- One of two side arms that carry a camera cradle in a flying gimbal. This one also holds the tilt motor.
- Datum: the tilt axis and the motor's mounting face, which looks outwards.
- Motor: 26 mm pilot passing through the arm; four M2.5 × 12 screws from inside on a 32 mm circle, into threads 4 mm deep.
- A cross tube of 20 mm diameter, 1 mm wall, runs parallel to the axis 105 mm behind it and ends level with the mounting face. The arm must be set on it in angle, then fixed, and come off again.
- Room inwards from the face: 14 mm near the axis, where the cradle turns; 26 mm at the tube.
- Load: half of a 1.8 kg cradle and about 0.25 kg of motor, at 3 g.
- 200 a year.

The load is only 34 N, so stiffness and weight matter more than strength. The arm is milled from 6061 bar.

Round the motor it is a 40 mm eye, 8 mm thick. The M2.5 × 12 screws then reach 4 mm into the housing, and 6 mm remains to the turning cradle. The shank is 26 mm high, because the weight bends it that way. A pocket of 62 × 20 mm from the inside leaves a 2 mm skin and 3 mm rims and saves about 20 g. At its end the stress is 34 N × 86 mm over 590 mm³, or 5 MPa.

At the tube the arm thickens to 22 mm, so that the 20.05 mm bore holds it square. A 1 mm slit and one M3 screw behind the bore clamp it. Slackened, the arm turns freely to be lined up. The shank's edges run into the eye with 20 mm radii.

The model, in build123d:

```python
"""Tilt arm."""

import math
from build123d import *

CLEAR = {2: 2.2, 2.5: 2.7, 3: 3.3, 4: 4.2}
SLIT = 1  # saw cut of every clamp
LEAD_IN = 0.4
COUNTERBORE = {2.5: 5, 3: 6}
NECK_D = 26
FACE_R = 16
LINK_T = 8
YOKE_Y, YOKE_D, YOKE_HALF, YOKE_PINCH, YOKE_BOSS = 105, 20, 13, 14.5, 22
YOKE_SEAT = 6
YOKE_BORE = YOKE_D + 0.05
Y = Vector(0, 1, 0)
Z = Vector(0, 0, 1)
BASE = (Align.CENTER, Align.CENTER, Align.MIN)
HANG = (Align.CENTER, Align.CENTER, Align.MAX)


def polar(r, angle):
    return r * math.cos(math.radians(angle)), r * math.sin(math.radians(angle))


def up_down(half):
    """A half outline and its image across y = 0."""
    return half + [(p[0], -p[1], *p[2:]) for p in half[::-1] if p[1]]


def outline(corners):
    """A polygon; a corner's third number is its radius."""
    turn = sum(a[0] * b[1] - a[1] * b[0] for a, b in zip(corners, corners[1:] + corners[:1]))
    with BuildSketch() as sketch:
        Polygon(*[p[:2] for p in (corners if turn > 0 else corners[::-1])], align=None)
        for p in corners:
            if len(p) > 2 and p[2]:
                fillet(sketch.vertices().sort_by_distance((p[0], p[1], 0))[0], p[2])
    return sketch.sketch


def seat(at, way=Z):
    return Plane(at, z_dir=way).location


def hole(at, way, d, depth, lead_in=0):
    with Locations(seat(at, way)):
        Cylinder(d / 2, depth, align=BASE, mode=Mode.SUBTRACT)
        if lead_in:
            Cone(d / 2 + lead_in, d / 2, lead_in, align=BASE, mode=Mode.SUBTRACT)


def pinch(at, way, m, reach):
    """A clamp screw's hole, from the middle of the slit: clear toward the head, tapped through beyond."""
    hole(at, way, CLEAR[m], reach)
    hole(at, -way, m, reach)


def motor_seat():
    """Pilot and face screws of a gimbal motor, in a link whose face z = 0 carries the housing."""
    hole((0, 0, 0), -Z, NECK_D, LINK_T, LEAD_IN)
    for angle in range(45, 360, 90):
        hole((*polar(FACE_R, angle), 0), -Z, CLEAR[2.5], LINK_T)


def eye_link(eye_r, half, length, corner):
    """A round eye with a straight shank along x."""
    with BuildSketch() as link:
        Circle(eye_r)
        Rectangle(length, 2 * half, align=(Align.MIN, Align.CENTER))
        fillet(link.vertices().filter_by(lambda v: 0 < v.X < eye_r), 20)
        if corner:
            fillet(link.vertices().group_by(Axis.X)[-1], corner)
    return link.sketch


def yoke_arm(eye_r):
    """A side arm of the yoke: x runs back from the tilt axis, and z = 0 is its outer face."""
    with BuildPart() as arm:
        extrude(eye_link(eye_r, YOKE_HALF, YOKE_Y, 0), -LINK_T)
        extrude(outline(up_down([(YOKE_Y - YOKE_HALF, YOKE_HALF, 12), (YOKE_Y + 19, YOKE_HALF, 1)])), -YOKE_BOSS)
        with BuildSketch(Plane.XY.offset(-2)):  # lightening pocket in the inner face
            with Locations((55, 0)):
                RectangleRounded(62, 20, 6)
        extrude(amount=-LINK_T, mode=Mode.SUBTRACT)
        hole((YOKE_Y, 0, -YOKE_BOSS), Z, YOKE_BORE, YOKE_BOSS, LEAD_IN)
        with Locations((YOKE_Y + YOKE_PINCH, 0, 0)):
            Box(12, SLIT, YOKE_BOSS, align=HANG, mode=Mode.SUBTRACT)
        pinch((YOKE_Y + YOKE_PINCH, 0, -YOKE_BOSS / 2), Y, 3, YOKE_HALF)
        hole((YOKE_Y + YOKE_PINCH, YOKE_SEAT, -YOKE_BOSS / 2), Y, COUNTERBORE[3], YOKE_HALF)
    return arm.part


with BuildPart() as arm:
    add(yoke_arm(20))
    motor_seat()

result = arm.part
```
